This plate ties a swinging jib's fork to its column. Datum: plate centre, underside; x right, y back, in mm.

Below is a 300 mm square flange with M12 threads at x ±130, y ±45 and ±130, and 10 mm dowels at (±130, 0). Two 20 mm guide rods enter the underside by 6 mm at (−70, −28) and (70, 28); each pushes up with 840 N and is held by an M10 screw from above. An M8 rope anchor hangs at (0, −50), and a moving 3 mm rope passes at (0, 50).

Welded on top are two upright cheeks, x ±35 to ±45, y −150 to 130, and a 70 mm wide lug in front of y −75. A stop arm bolts on with M12 at (90, −105) and (90, −42). Its 12 mm dowels at (90, −132) and (90, −15) bring up to 12.6 kN of shear. The jib's moment is 2.3 kN m. 150 a year, indoors.

I match the flange's outline, 300 x 300 mm, and laser-cut the plate from 15 mm S355, which welds well to the fork.

The thickness comes from what has to go into it. The guide rods sit in 20 mm bores 6 mm deep, which leaves 9 mm of steel above to take their push. The stop arm's M12 threads run through the full 15 mm. The loaded dowel presses on the hole with 12,600 / (12 x 14) = 75 MPa.

The jib's moment pulls the outermost flange screws with about 3.9 kN each, which is light for M12. Their holes are 13.5 mm, as the dowels do the locating. The moving rope has a 20 mm hole, so it never rubs.

Welding the cheeks and the lug warps the plate. Holes are therefore drilled, tapped and reamed, and the rod seats bored, only afterwards.

The model, in FreeCAD:

```python
"""Head plate."""

import FreeCAD as App
import Part
from FreeCAD import Vector

M8 = 8
M10 = 10
M12 = 12
CLEAR = {M8: 9, M10: 11, M12: 13.5}
FLANGE = 300
FLANGE_T = 15
HEAD_SCREWS = [(x, y) for x in (-130, 130) for y in (-130, -45, 45, 130)]
HEAD_DOWELS, DOWEL = [(-130, 0), (130, 0)], 10
BUSH_BORE = 20
LOAD_PITCH_D = 100
STOP_ARM_X = 90
STOP_ARM_SCREWS = (-105, -42)
STOP_DOWEL, STOP_DOWELS = 12, (-132, -15)  # they take the stop's blow in shear
GUIDE_ROD_D, ROD_SEAT, ROD_LEAD_IN, RODS = BUSH_BORE, 6, 0.5, [(-70, -28), (70, 28)]


def holes(d, places):
    return [Part.makeCylinder(d / 2, FLANGE_T, Vector(x, y, 0)) for x, y in places]


def rod_seats():
    r = GUIDE_ROD_D / 2
    seats = []
    for x, y in RODS:
        seats.append(Part.makeCylinder(r, ROD_SEAT, Vector(x, y, 0)))
        seats.append(Part.makeCone(r + ROD_LEAD_IN, r, ROD_LEAD_IN, Vector(x, y, 0)))
    return seats


plate = Part.makeBox(FLANGE, FLANGE, FLANGE_T, Vector(-FLANGE / 2, -FLANGE / 2, 0))
corners = [e for e in plate.Edges if abs(e.CenterOfMass.z - FLANGE_T / 2) < 1e-6]
plate = plate.makeFillet(10, corners)

cuts = holes(CLEAR[M12], HEAD_SCREWS)
cuts += holes(DOWEL, HEAD_DOWELS)
cuts += holes(M12, [(STOP_ARM_X, y) for y in STOP_ARM_SCREWS])
cuts += holes(STOP_DOWEL, [(STOP_ARM_X, y) for y in STOP_DOWELS])
cuts += holes(CLEAR[M10], RODS)
cuts += holes(CLEAR[M8], [(0, -LOAD_PITCH_D / 2)])  # rope anchor
cuts += holes(20, [(0, LOAD_PITCH_D / 2)])  # running rope
cuts += rod_seats()

result = plate.cut(cuts)
Part.show(result)
```
